The lid of a motor's terminal box is opened whenever someone connects a cable, and must seal against a water jet (IP65) each time it is closed. We need the seal, 5,000 a year.

Use the centre of the box's rim as datum. The rim is flat, 97 x 109 mm outside, less 0.8 mm milled off one long side. The mouth lies within 90 x 102 mm, with a wider rim along the milled side, and its corners are filled by screw bosses: there the edge steps in to 39 and 45 mm from the two centre lines. Lid screws, M4, stand at 88 x 100 mm. The lid has four round pads, 7.2 mm in diameter, centred at 89 x 101 mm. They rest on the rim and hold lid and box 1.6 mm apart.

The seal should stay with the lid when it is lifted, often with the box on its side. Expect up to 100 °C.

With the gap fixed at 1.6 mm by the pads, 2 mm nitrile sheet is squeezed by 20%. It is die-cut from self-adhesive sheet and stuck to the lid, so it cannot fall out or shift when the box is opened.

The gasket runs inside the screws. Water that creeps down a screw thread is then still outside the seal, and the screws need no washers. The window follows the mouth's largest outline, so nothing hangs into the opening.

Along the sides it is 3.5 mm wide, of which 2.7 lie on the rim at the milled side. At the corners the outline steps in to leave 0.2 mm round each pad, and only about 1.7 mm of rubber is left between pad and mouth. That is the narrowest place and the one to watch in the water test.

The part in CadQuery (millimetres):

```python
"""Lid gasket."""

import cadquery as cq

BOX_L = 96
BOX_W = 108
BOX_R = 4
BOX_WALL = 3.5
BOX_SCREWS = (BOX_L - 8, BOX_W - 8)
BOX_FLARE = 1  # the rim is so much wider than the foot
GASKET_T = 2
PAD_D, PAD_PLAY = 7.2, 0.2  # cast pads under the screws set the squeeze; left bare of paint, they carry the earth


def notched_plate(size, screws, boss_r, blend):
    """A rectangle with its four corners left out round screw bosses."""
    a, b, c, d = size[0] / 2, size[1] / 2, screws[0] / 2 - boss_r, screws[1] / 2 - boss_r
    inner_corners = cq.selectors.BoxSelector((-c - 0.1, -d - 0.1, -1), (c + 0.1, d + 0.1, GASKET_T + 1))
    return (
        cq.Workplane("XY")
        .rect(2 * a, 2 * d)
        .extrude(GASKET_T)
        .union(cq.Workplane("XY").rect(2 * c, 2 * b).extrude(GASKET_T))
        .edges("|Z and (>X or <X or >Y or <Y)")
        .fillet(blend)
        .edges("|Z")
        .edges(inner_corners)
        .fillet(min(boss_r - 1, a - c - blend - 0.5))
    )


BOX_RIM = (BOX_L + BOX_FLARE, BOX_W + BOX_FLARE)
BOX_MOUTH = (BOX_RIM[0] - 2 * BOX_WALL, BOX_RIM[1] - 2 * BOX_WALL)
BOX_BOSS_R = 5
BOX_BLEND = 2
LID_PADS = (BOX_RIM[0] - 2 * BOX_R, BOX_RIM[1] - 2 * BOX_R)

gasket = notched_plate(BOX_RIM, LID_PADS, PAD_D / 2 + PAD_PLAY, 1)  # it runs inside the lid's screws
window = notched_plate(BOX_MOUTH, BOX_SCREWS, BOX_BOSS_R, BOX_BLEND)  # the box's mouth at its largest, so that no rubber hangs into it

result = gasket.cut(window)
```
